A toy robot's head carries a fin-shaped ear that leans back about 30 degrees. This one is for the right side; 100,000 a year.

Datum: centre of the ear's round root, on the flat floor of a recess in the head; outward, rearward, up, in mm.

- The recess has radius 7.8 round the root and is open to the rear and above.
- Two slots go through its floor, 2.8 × 5.9, centred at (−0.4 rearward, −2 up) and (4.1, 4.6).
- Inside the head, 5.2 behind the floor, two bosses for 2.2 × 9.5 thread-forming screws face forwards. Their faces are at 0.9 and 5.4 rearward, level with the slots.
- A flat cover, 1.05 thick, closes the ear's inner side.
- Top no more than 40 up.
- Load: a child pulls 70 N outward at (13.9 rearward, 18.4 up). Drops from 850 mm.

The pull tries to lever the ear out of its recess, so it has to be held from inside the head. Two lugs, 2.5 × 5.6 mm, pass through the slots and are screwed to the bosses through 2.3 mm holes. The lugs are 8 mm apart and the pull acts 25 mm from the lower one. The upper one therefore takes at most 70 × 25 / 8 = 219 N. Beside its hole there is (5.6 − 2.3) × 2.5 = 8.3 mm² left: 26 MPa, which ABS can bear.

The ear is 6.4 mm thick. Solid, it would sink and cool slowly, so it is a shell with 1.6 mm walls, open on the inner side. A rebate 1.1 mm deep takes the cover. A 1.1 mm rib joins both lugs and runs on towards the tip, where the child pulls.

The hollow, rebate and lugs all face inwards, along the draw of the injection mould; the two screw holes lie across it and need a slide. The lugs' ends are chamfered to find their slots.

CAD program (CadQuery, mm):

```python
"""Right ear, drawn in its place on the robot: x to the robot's left, y to the rear, z up from the ground.

The brief's datum lies at (-31.4, 4.1, 116.6), and outward is -x. The sizes below are for the left ear, which is then mirrored.
"""

import math
import cadquery as cq

WALL = 1.6
GAP = 0.15
EAR_ROOT, EAR_R, EAR_CORNERS, EAR_X = (4.1, 116.6), 7.6, ((15, 113.8), (23.3, 132.2), (17.7, 140)), (31.4, 37.8)
EAR_SCREW_X, EAR_LUGS, EAR_LUG_SIZE = 26.2, ((5, 114.6), (9.5, 121.2)), (2.5, 5.6)  # two screwed lugs: rear face and middle, thickness and height
EAR_LUG_X = 21.8
EAR_HOLE = 2.3
EAR_COVER_T = 1.1
EAR_RIM = 1.05


def polar(x, y, r, degrees):
    return (x + r * math.cos(math.radians(degrees)), y + r * math.sin(math.radians(degrees)))


def rib(xs, ys, zs, draft):
    """A drafted box: the limits hold at its tip, which points along -x."""
    (x0, x1), (y0, y1), (z0, z1) = xs, ys, zs
    more = 2 * (x1 - x0) * math.tan(math.radians(draft))
    return (
        cq.Workplane("YZ", origin=(x0, (y0 + y1) / 2, (z0 + z1) / 2))
        .rect(y1 - y0, z1 - z0)
        .workplane(offset=x1 - x0)
        .rect(y1 - y0 + more, z1 - z0 + more)
        .loft(ruled=True)
    )


def wrap(plane, rounds):
    """The outline of a band stretched round circles (x, y, r), given anticlockwise."""
    touch = [math.degrees(math.atan2(b[1] - a[1], b[0] - a[0]) - math.acos((a[2] - b[2]) / math.dist(a[:2], b[:2]))) for a, b in zip(rounds, (*rounds[1:], rounds[0]))]
    outline = plane
    for k, (x, y, r) in enumerate(rounds):
        start, sweep = touch[k - 1], (touch[k] - touch[k - 1]) % 360
        first, middle, last = (polar(x, y, r, start + sweep * f) for f in (0, 0.5, 1))
        outline = outline.lineTo(*first) if k else outline.moveTo(*first)
        outline = outline.threePointArc(middle, last)
    return outline.close()


def ear_outline(x):
    return wrap(cq.Workplane("YZ", origin=(x, 0, 0)), [(*EAR_ROOT, EAR_R), *((y - dy, z - dz, 0.8) for (y, z), (dy, dz) in zip(EAR_CORNERS, ((0.6, -0.5), (0.9, 0), (0, 0.8))))])


def ear_lugs(xs, more=0.0):
    t, h = EAR_LUG_SIZE
    return [(xs, (y - t - more, y + more), (z - h / 2 - more, z + h / 2 + more)) for y, z in EAR_LUGS]


def make_left_ear():
    inside, outside = EAR_X
    ear = ear_outline(inside).extrude(outside - inside, taper=1.5)
    ear = ear.faces(">X").edges().chamfer(0.55)
    ear = ear.cut(ear_outline(inside).offset2D(-WALL).extrude(outside - inside - WALL, taper=1.5))
    ear = ear.cut(ear_outline(inside).offset2D(-EAR_RIM).extrude(EAR_COVER_T))

    # two lugs that go through the head's wall, on a rib that runs to the tip
    (low_y, low_z), (high_y, high_z) = EAR_LUGS
    lean = math.degrees(math.atan2(high_y - low_y, high_z - low_z))
    spine = (
        rib((inside + EAR_COVER_T + GAP, outside - 1), (-0.55, 0.55), (-10, 35), 0.5)
        .rotate((0, 0, 0), (1, 0, 0), -lean)
        .translate((0, low_y - EAR_LUG_SIZE[0] / 2, low_z))
    )
    ear = ear.union(spine.intersect(ear_outline(inside).offset2D(-1).extrude(6)))
    for lug in ear_lugs((EAR_LUG_X, outside - 1), -0.04):
        ear = ear.union(rib(*lug, 0.5))
    ear = ear.faces("<X").edges("|Y").chamfer(1)
    for y, z in EAR_LUGS:
        ear = ear.cut(cq.Workplane("XZ", origin=(EAR_SCREW_X, y + 0.5, z)).circle(EAR_HOLE / 2).extrude(3.5))
    return ear


def make_right_ear():
    return make_left_ear().mirror("YZ")


result = make_right_ear()
```
